Everything a servo motor passes to its machine goes through this end piece: 11.1 Nm of torque, 553 N across the front bearing and up to 290 N pulling that bearing forward. Measured back from the mounting face, the machine needs an 80 j6 pilot standing 2.8 mm forward and four M6 bolts on a 100 mm circle; the 47 × 14 mm bearing starts at 9 mm, with room in front for a 1.75 mm circlip, a 0.3 mm shim and an optional 47 × 7 mm shaft seal. The motor body begins at 9.9 mm with an 80 mm bore, 7 mm deep, M3 threads at (23.3, 40) and every 90° from there, and a 3 mm dowel at (−24.8, 40); winding resin starts at 25.8 mm, and neighbouring motors leave 100 mm across. Yearly need: 12,000.

Cut from solid, this shape would be mostly chips, so it is die cast in A380 with 0.5 mm left on the faces that are turned: mounting face, pilot, bearing seat and spigot.

The bearing goes in from the front against a shoulder at 23 mm, and the circlip takes the forward pull. One 47.02 mm bore therefore serves bearing and seal. Its hub has a 4 mm wall, tied to the spigot by eight ribs.

Four kidney pockets in the front keep the casting thin, with 3 mm floors. Near the hub they stop 3.5 mm behind the mounting face, so the circlip groove keeps nearly 4 mm of metal around it. Cores from behind hollow the webs between the pockets.

The M3 heads sit in notches, 2.5 mm below the mounting face, so the flange lies flat on the machine. The square is 89.4 mm wide. An O-ring groove in the spigot seals the joint.

The part in build123d (millimetres):

```python
"""Front flange."""

from functools import cache
from math import cos, radians, sin, tan
from build123d import *

STOCK = 0.5  # on cast faces that are machined
DRAFT_OUT, DRAFT_IN = 1, 2
CLEARANCE = {2.5: 2.9, 3: 3.4, 4: 4.5}
DRILL_POINT = 140
LEAD_IN = 0.5
ON_BASE = (Align.CENTER, Align.CENTER, Align.MIN)
FLANGE_W, FLANGE_T, FLANGE_R = 89.4, 9.9, 6.5
AXIS_HEIGHT = FLANGE_W / 2
BOLT_CIRCLE, BOLT_HOLE = 100, 7
PILOT_D, PILOT_H = 80, 2.8
POCKET_R, POCKET_HUB_R, POCKET_STEP_R = 36.5, 26.3, 29
POCKET_STEP, POCKET_FLOOR = 3.5, 10
WEB_W = 10.4
PAD_CIRCLE_R, PAD_ANGLE, PAD_R, EJECTOR_D, EJECTOR_DEPTH = 33.8, 12, 3.8, 5.6, 0.5
NOTCH_R, NOTCH_FLOOR, NOTCH_SLOPE = 4, 5.5, 50
FLANGE_BACK, FLANGE_HUB_R, FLANGE_HUB_END, FLANGE_LIP_D = 13, 27.5, 25, 42
FLANGE_RIBS, FLANGE_RIB_T = 8, 2.5
WEB_CORE_R, WEB_CORE_D, PAD_CORE_R, PAD_CORE_W, WEB_CORE_FLOOR = 32, 7.4, 33.5, 4.4, 0.5
RIM_CORE_R, RIM_CORE_W, RIM_CORE_ARCS, RIM_CORE_DEPTH = 42, 2.4, ((12, 39), (-18, 6)), 7.5
LOBE_CORE, LOBE_CORE_D, DOWEL_LEAD_D = (39.8, 24.7), 4.6, 2.6
SPIGOT_L, SPIGOT_WALL, SPIGOT_PLAY = 6, 3.6, 0.04
SEAL_GROOVE_AT = 1.8
SEAL_GROOVE_W = 2.1
SEAL_GROOVE_DEPTH = 1.15
DOWEL_DEPTH = 4
DOWEL_SOCKET_D = 3.1
FRONT_BEARING = (17, 47, 14, 25.6, 38.8)  # 6303; its seat also takes the optional 17 x 47 x 7 shaft seal
FRONT_BEARING_AT, FRONT_SEAT_D = 9, 47.02  # the outer ring is bonded in its seat
CLIP_T = 1.75
CLIP_GROOVE_D = 49.5
CLIP_GROOVE_W = 1.85
SHIM_T = 0.3
CLIP_AT = FRONT_BEARING_AT - SHIM_T - CLIP_T  # the seal stops here, with its lip on the shaft's land
TIE_OUT, TIE_ALONG = 40, 23.3
FRONT_TIES = [(TIE_ALONG, TIE_OUT), (-TIE_OUT, TIE_ALONG), (-TIE_ALONG, -TIE_OUT), (TIE_OUT, -TIE_ALONG)]
FRONT_DOWEL = (-24.8, TIE_OUT)
FRONT_SCREW = (3, 16)
FRONT_REGISTER = 80


def polar(r, angle):
    return r * cos(radians(angle)), r * sin(radians(angle))


def lean(depth, angle):
    return depth * tan(radians(angle))


def outline(corners, plane=Plane.XY):
    """A sketch through corners (x, y) or (x, y, radius)."""
    area = sum(a[0] * b[1] - b[0] * a[1] for a, b in zip(corners, [*corners[1:], corners[0]]))
    with BuildSketch(plane) as sketch:
        Polygon(*(c[:2] for c in (corners if area > 0 else corners[::-1])), align=None)
        for radius in {c[2] for c in corners if c[2:]}:
            spots = [Vector(c[:2]) for c in corners if c[2:] == (radius,)]
            fillet([v for v in sketch.vertices() if any((Vector(v) - spot).length < 1e-4 for spot in spots)], radius)
    return sketch.sketch


def half_section(corners):
    """A sketch of (radius, z) to revolve about z."""
    return outline(corners, Plane.XZ)


def drill_tip(d):
    return d / 2 / tan(radians(DRILL_POINT / 2))


@cache
def dowel_socket():
    r, depth = DOWEL_SOCKET_D / 2, DOWEL_DEPTH + 1
    with BuildPart() as hole:
        revolve(half_section([(0, 0), (r, 0), (r, -depth), (0, -depth - drill_tip(2 * r))]), Axis.Z)
    return hole.part


def spigot(register, face, way):
    """Half section of a spigot with its O-ring groove, from the joint face to the tip; way is +1 toward the rear."""
    r, root = (register - SPIGOT_PLAY) / 2, register / 2 - SEAL_GROOVE_DEPTH
    steps = [(r, 0), (r, SEAL_GROOVE_AT), (root, SEAL_GROOVE_AT), (root, SEAL_GROOVE_AT + SEAL_GROOVE_W), (r, SEAL_GROOVE_AT + SEAL_GROOVE_W), (r, SPIGOT_L - LEAD_IN), (r - LEAD_IN, SPIGOT_L)]
    return [(x, face + way * z) for x, z in steps]


def pocket_sketch(depth):
    """The kidney pocket on +x, at a depth under the pilot's face."""
    shrink = lean(depth, DRAFT_IN)
    with BuildSketch(Plane.XY.offset(depth - PILOT_H)) as pocket:
        Circle(POCKET_R - shrink)
        Circle(POCKET_HUB_R + shrink, mode=Mode.SUBTRACT)
        with Locations(((WEB_W / 2 + shrink) / sin(radians(45)), 0)):
            Polygon((0, 0), (PILOT_D, -PILOT_D), (PILOT_D, PILOT_D), align=None, mode=Mode.INTERSECT)
        with Locations(polar(PAD_CIRCLE_R, 45 - PAD_ANGLE), polar(PAD_CIRCLE_R, PAD_ANGLE - 45)):
            Circle(PAD_R + shrink, mode=Mode.SUBTRACT)
        fillet(pocket.vertices().filter_by(lambda v: Vector(v.X, v.Y).length > POCKET_R - 1), 0.8)
    return pocket.sketch


@cache
def flange_pocket():
    deep, step = POCKET_FLOOR + PILOT_H, POCKET_STEP + PILOT_H
    with BuildPart() as pocket:
        loft([pocket_sketch(-STOCK), pocket_sketch(deep)], ruled=True)
        revolve(half_section([(0, POCKET_STEP), (POCKET_STEP_R, POCKET_STEP), (POCKET_STEP_R + lean(deep - step, DRAFT_IN), POCKET_FLOOR), (0, POCKET_FLOOR)]), Axis.Z, mode=Mode.SUBTRACT)
        with Locations(*((*polar(POCKET_STEP_R, side * (45 - PAD_ANGLE)), POCKET_STEP) for side in (1, -1))):
            Cone(3, 3 + lean(deep - step, DRAFT_IN), deep - step, align=ON_BASE, mode=Mode.SUBTRACT)
    return pocket.part


@cache
def flange_notch():
    """The notch for the upper screw: a straight flank toward the corner, a sloping one toward the middle."""
    top, foot = AXIS_HEIGHT + 2, TIE_OUT - NOTCH_R
    heel = TIE_ALONG - lean(NOTCH_R, NOTCH_SLOPE / 2)
    corners = [(TIE_ALONG + NOTCH_R, top), (heel - lean(top - foot, 90 - NOTCH_SLOPE), top), (heel, foot, NOTCH_R - 0.1), (TIE_ALONG + NOTCH_R, foot, NOTCH_R - 0.1)]
    with BuildPart() as notch:
        extrude(outline(corners, Plane.XY.offset(NOTCH_FLOOR)), NOTCH_FLOOR + STOCK, dir=(0, 0, -1), taper=-DRAFT_IN)
    return notch.part


@cache
def flange_cores():
    """Cores from behind: in the webs between the pockets, and in the plate's corners where the housing closes them."""
    back, parting = FLANGE_BACK + 2, FLANGE_T + STOCK
    lobes = [Vector(LOBE_CORE).rotate(Axis.Z, angle) for angle in (0, 180, 270)]
    with BuildPart() as cores:
        with BuildSketch(Plane.XY.offset(back)):
            with PolarLocations(WEB_CORE_R, 4, 45):
                Circle(WEB_CORE_D / 2)
        extrude(amount=WEB_CORE_FLOOR - back, taper=DRAFT_IN)
        with BuildSketch(Plane.XY.offset(back)):
            with PolarLocations(0, 4, 45):
                SlotArc(CenterArc((0, 0), PAD_CORE_R, -PAD_ANGLE, 2 * PAD_ANGLE), PAD_CORE_W)
        extrude(amount=WEB_CORE_FLOOR - back, taper=DRAFT_IN)
        with BuildSketch(Plane.XY.offset(parting)):
            with PolarLocations(0, 4):
                for arc in RIM_CORE_ARCS:
                    SlotArc(CenterArc((0, 0), RIM_CORE_R, *arc), RIM_CORE_W)
        extrude(amount=-RIM_CORE_DEPTH, taper=DRAFT_IN)
        with BuildSketch(Plane.XY.offset(parting)):
            with Locations(*lobes):
                Circle(LOBE_CORE_D / 2)
        extrude(amount=-RIM_CORE_DEPTH, taper=DRAFT_IN)
        with BuildSketch(Plane.XY.offset(parting)):
            with Locations(FRONT_DOWEL):
                Circle(DOWEL_LEAD_D / 2)
        extrude(amount=-DOWEL_DEPTH - 1, taper=DRAFT_IN)
    return cores.part


@cache
def flange_casting():
    seat, lip = FRONT_BEARING[1] / 2 - STOCK, FLANGE_LIP_D / 2 - STOCK
    nose, parting, rim, hub = -PILOT_H - STOCK, FLANGE_T + STOCK, FLANGE_T + SPIGOT_L, FLANGE_HUB_END
    shoulder, rim_r = FRONT_BEARING_AT + FRONT_BEARING[2] - STOCK, FRONT_REGISTER / 2 + STOCK
    hollow_r = FRONT_REGISTER / 2 - SPIGOT_WALL
    with BuildPart() as casting:
        with BuildSketch(Plane.XY.offset(parting)):
            RectangleRounded(FLANGE_W, FLANGE_W, FLANGE_R)
        extrude(amount=-parting - STOCK, taper=DRAFT_OUT)
        revolve(half_section([(0, nose), (PILOT_D / 2 + STOCK, nose), (PILOT_D / 2 + STOCK + 0.1, -STOCK), (rim_r + 0.1, parting), (rim_r - 0.1, rim), (hollow_r, rim),
                              (hollow_r - 0.2, FLANGE_BACK, 1), (FLANGE_HUB_R + 0.4, FLANGE_BACK, 1.5), (FLANGE_HUB_R, hub, 1), (0, hub)]), Axis.Z)
        with BuildSketch(Plane.XY.offset(FLANGE_BACK - STOCK)):
            with PolarLocations((FLANGE_HUB_R + hollow_r) / 2, FLANGE_RIBS, 180 / FLANGE_RIBS):
                Rectangle(hollow_r - FLANGE_HUB_R + 2, FLANGE_RIB_T)
        extrude(amount=rim - FLANGE_BACK, taper=2 * DRAFT_IN)
        revolve(half_section([(0, nose), (seat + 0.25, nose), (seat - 0.25, shoulder), (lip, shoulder), (lip + 0.15, hub), (0, hub)]), Axis.Z, mode=Mode.SUBTRACT)
        with PolarLocations(0, 4):
            add(flange_pocket(), mode=Mode.SUBTRACT)
            add(flange_notch(), mode=Mode.SUBTRACT)
        add(flange_cores(), mode=Mode.SUBTRACT)
        # the mounting holes are cast small; each pad takes an ejector pin
        with Locations((0, 0, -STOCK)):
            with PolarLocations(BOLT_CIRCLE / 2, 4, 45):
                Cone(BOLT_HOLE / 2 - 0.25, BOLT_HOLE / 2 - 0.25 - lean(FLANGE_T, DRAFT_IN), parting + STOCK, align=ON_BASE, mode=Mode.SUBTRACT)
        with Locations((0, 0, nose)):
            with PolarLocations(PAD_CIRCLE_R, 4, 45 - PAD_ANGLE):
                Cylinder(EJECTOR_D / 2, 2 * (STOCK + EJECTOR_DEPTH), mode=Mode.SUBTRACT)
            with PolarLocations(PAD_CIRCLE_R, 4, 45 + PAD_ANGLE):
                Cylinder(EJECTOR_D / 2, 2 * (STOCK + EJECTOR_DEPTH), mode=Mode.SUBTRACT)
    return casting.part


far, seat, groove = FLANGE_W, FRONT_SEAT_D / 2, CLIP_GROOVE_D / 2
shoulder, clip = FRONT_BEARING_AT + FRONT_BEARING[2], CLIP_AT + CLIP_GROOVE_W
with BuildPart() as flange:
    add(flange_casting())
    # mounting face, pilot, bearing seat and circlip groove
    revolve(half_section([(far, 0), (PILOT_D / 2, 0), (PILOT_D / 2, LEAD_IN - PILOT_H), (PILOT_D / 2 - LEAD_IN, -PILOT_H), (seat + LEAD_IN, -PILOT_H), (seat, LEAD_IN - PILOT_H),
                          (seat, CLIP_AT), (groove, CLIP_AT), (groove, clip), (seat, clip), (seat, shoulder), (FLANGE_LIP_D / 2, shoulder),
                          (FLANGE_LIP_D / 2, far), (0, far), (0, -far), (far, -far)]), Axis.Z, mode=Mode.SUBTRACT)
    # joint face and spigot
    rim = spigot(FRONT_REGISTER, FLANGE_T, 1)
    revolve(half_section([(far, FLANGE_T), *rim, (rim[-1][0], far), (far, far)]), Axis.Z, mode=Mode.SUBTRACT)
    with PolarLocations(BOLT_CIRCLE / 2, 4, 45):
        Hole(BOLT_HOLE / 2)
    with Locations(*FRONT_TIES):
        Hole(CLEARANCE[FRONT_SCREW[0]] / 2)
    with Locations((*FRONT_DOWEL, FLANGE_T)):
        add(dowel_socket(), mode=Mode.SUBTRACT)

result = flange.part
```
